- Two jobs: a fitter's 24 mm socket turns an epoxy plug by it at 35 N m, and a voltage detector reads the line from it.
- Datum: the round end of a live insert inside the plug, z = 0, outward.
- Epoxy: cast round this part, and ends at z = 22. At least 8 mm of it must separate the two metals, at 13.9 kV.
- Rubber cap: presses on from outside, earths this part in service and must catch on it. The catch has a 23.5 mm opening at z = 26.8. Its pocket is 26 mm across from z = 28 to its floor at z = 37.
- The cap comes off and on many times, by hand.
- 30,000 a year.

Hexagon brass bar, 24 mm across flats, already has the shape for the socket, so only the root, the ends and the tips of the corners are turned.

The hexagon runs from z = 28 to 35.5. Its corners are turned to 27.5 mm and stretch the cap's 26 mm pocket, which makes the earth contact. A 2.5 mm chamfer on the outer end helps the cap on.

Behind it the root is turned to 23 mm. Its bare 6 mm above the epoxy gives the cap's catch a place to drop in behind the corners. Square, sharp backs on those corners would cut the rubber catch as the cap is pulled off time after time, so they are rounded to a 1 mm radius. The step behind each corner stays square out to 25.5 mm across, which still holds the catch's 23.5 mm opening. Between the corners the lathe can't round the back edges, so the heads are tumbled before casting to take the sharpness off.

The root starts at z = 10, which leaves 10 mm of epoxy, or 1.4 kV/mm on average. That end faces the live insert, so it has a 6 mm radius to spread the field.

The last 6 mm of root inside the epoxy is knurled. There 35 N m gives a shear of 35,000/(π × 11.5² × 2 × 6) = 7 MPa, which filled epoxy bears.

The part in CadQuery (millimetres):

```python
"""Drive head. Hexagon for a 24 mm socket. Its round root is the test electrode: domed toward the live insert, and knurled behind the dome (the knurl isn't drawn).
The hexagon's corners are rounded behind, to spare the cap's catch; tumble to blunt the back edges between them.
z runs outward as in the brief, but here the insert's round end is at z = 46.5, not 0."""

import math

import cadquery as cq

CONTACT_PROUD = 1.5
PALM_T = 14
CONTACT_X = -10
SEAT_X = CONTACT_X + PALM_T
PLUG_TIP_X = SEAT_X + CONTACT_PROUD
INSERT_L = 41
HEAD_X, HEAD_ROOT_D, HEAD_DOME_R = PLUG_TIP_X + INSERT_L + 10, 23, 6
HEX_X, HEAD_AF, HEAD_HEX_L, HEAD_TURNED_D, HEAD_CHAMFER, HEAD_BACK_R = 74.5, 24, 7.5, 27.5, 2.5, 1

root, corner, top = HEAD_ROOT_D / 2, HEAD_TURNED_D / 2, HEX_X + HEAD_HEX_L

turned = (
    cq.Workplane("XZ")
    .moveTo(0, HEAD_X)
    .lineTo(root - HEAD_DOME_R, HEAD_X)
    .tangentArcPoint((root, HEAD_X + HEAD_DOME_R), relative=False)
    .lineTo(root, HEX_X)
    .lineTo(corner - HEAD_BACK_R, HEX_X)
    .tangentArcPoint((corner, HEX_X + HEAD_BACK_R), relative=False)
    .lineTo(corner, top - HEAD_CHAMFER)
    .lineTo(corner - HEAD_CHAMFER, top)
    .lineTo(0, top)
    .close()
    .revolve(360, (0, 0), (0, 1))
)

head = (
    cq.Workplane("XY", origin=(0, 0, HEAD_X))
    .polygon(6, HEAD_AF / math.cos(math.pi / 6))
    .extrude(top - HEAD_X)
    .intersect(turned)
)

result = head
```
